Two code-reading cameras sit back to back on one upright axis in the middle of a warehouse robot, one looking at the floor and one at the rack above; this part carries both. Each has a 56 mm square body and two ears for M4 screws, at (36, 14) and (−36, −14) mm from its axis as seen from in front of the lens. Four pillars with M5 threads on an 84 mm square support the part from below. Above it, four M5 studs on a 96 mm circle, at 124°, 141°, 304° and 321°, hold up a light cover. The moving lift around it leaves an opening 138 mm wide. Each camera weighs 220 g; 400 sets are built a year.

Two cameras on a common axis need parallel faces, and the two sides of one flat plate give them without adjustment. I cut it by laser from 4.76 mm S235 and zinc plate it.

Turning the lower camera over mirrors its ears, so the four M4 threads at (±36, ±14) never coincide: each camera uses its own diagonal pair. The thickness gives M4 nearly seven turns and M5 six, so neither cameras nor cover studs need nuts, which would be hard to hold between the two bodies.

The plate is 108 mm square with 12 mm corners. That leaves 12 mm from each pillar's centre to the edge, and 15 mm to the lift on either side. The pillar holes are 5.5 mm clearance holes. The load is under a kilogram, so threads and not strength set the thickness.

The part in CadQuery (millimetres):

```python
"""Camera tray."""

import math
import cadquery as cq

CAMERA_COVER_BOLT_D, CAMERA_COVER_ANGLES = 96, (124, 141)
TOWER = 42
CAMERA_TRAY = 108
CAMERA_TRAY_T = 4.76
CLEAR = {3: 3.4, 4: 4.5, 5: 5.5, 6: 6.6, 8: 9, 10: 11, 12: 13.5}


def polar(radius, angle):
    return radius * math.cos(math.radians(angle)), radius * math.sin(math.radians(angle))


def square_of(pitch):
    return [(x * pitch / 2, y * pitch / 2) for x in (-1, 1) for y in (-1, 1)]


def both_ends(points):
    """The points, and the same points turned half round."""
    return [*points, *((-x, -y) for x, y in points)]


CAMERA_EARS = [(36, 14), (-36, -14)]
CAMERA_SCREWS = [*CAMERA_EARS, *((-x, y) for x, y in CAMERA_EARS)]
CAMERA_COVER_SCREWS = both_ends([polar(CAMERA_COVER_BOLT_D / 2, a) for a in CAMERA_COVER_ANGLES])

result = (
    cq.Workplane("XY")
    .rect(CAMERA_TRAY, CAMERA_TRAY)
    .extrude(CAMERA_TRAY_T)
    .edges("|Z")
    .fillet(12)
    .faces(">Z")
    .workplane(origin=(0, 0, CAMERA_TRAY_T))
    .pushPoints(square_of(2 * TOWER))
    .hole(CLEAR[5])
    .pushPoints(CAMERA_SCREWS)
    .hole(4)
    .pushPoints(CAMERA_COVER_SCREWS)
    .hole(5)
)
```
